Needed: a piece that holds a ball screw's thrust bearing in its block. The datum is the bearing's axis and the rear face of its outer ring.
- The outer ring is 22 mm across and stands 0.15 mm proud of the block.
- Its seal reaches out to 18.9 mm and must not be pressed.
- A lock nut, 16 mm across, turns on the screw from the datum face to 5.3 mm behind it.
- The block's face is 32 mm wide and ends 13 mm above the axis.
- It has four M2.5 threads, 6.5 deep, at 11 mm to each side and 8 mm above and below the axis.
- Thrust is 635 N at stall, towards this piece as well as away from it; a crash is estimated at 2 kN.
- 2,000 a year, indoors.

Thrust towards this piece must be met by clamp force. Four M2.5 at 0.3 N m pull about 0.3 / (0.2 x 0.0025) = 600 N each, or 2.4 kN together, which is above both the stall load and the estimated crash.

A flat plate does the job, so it is cut by laser from 3 mm S355 and zinc plated. It needs no step, because the ring stands proud and takes the pressure first.

The centre hole is 19.4 mm. That clears the seal by 0.25 mm all round and the turning nut by 1.7 mm, and still covers the outer 1.3 mm of the ring. The outline, 31 x 23.6 mm with 3 mm corners, stays inside the block's face and leaves more than 2 mm of steel round each 2.9 mm screw hole.

CAD program (CadQuery, mm):

```python
"""Bearing retainer. It bears on the fixed bearing's outer ring only."""

import cadquery as cq

CLEAR = {2: 2.4, 2.5: 2.9, 3: 3.4, 4: 4.5, 5: 5.5}  # clearance holes
RETAINER_W, RETAINER_H, RETAINER_T, RETAINER_R, RETAINER_HOLE = 31, 23.6, 3, 3, 19.4
RETAINER_X = 11
RETAINER_Z = 8
RETAINER_SCREWS = [(sx * RETAINER_X, sz * RETAINER_Z) for sx in (-1, 1) for sz in (-1, 1)]

retainer = (
    cq.Workplane("XY")
    .box(RETAINER_W, RETAINER_H, RETAINER_T, centered=(True, True, False))
    .edges("|Z")
    .fillet(RETAINER_R)
    .faces(">Z")
    .workplane(origin=(0, 0, RETAINER_T))
    .hole(RETAINER_HOLE)
    .pushPoints(RETAINER_SCREWS)
    .hole(CLEAR[2.5])
)

result = retainer
```
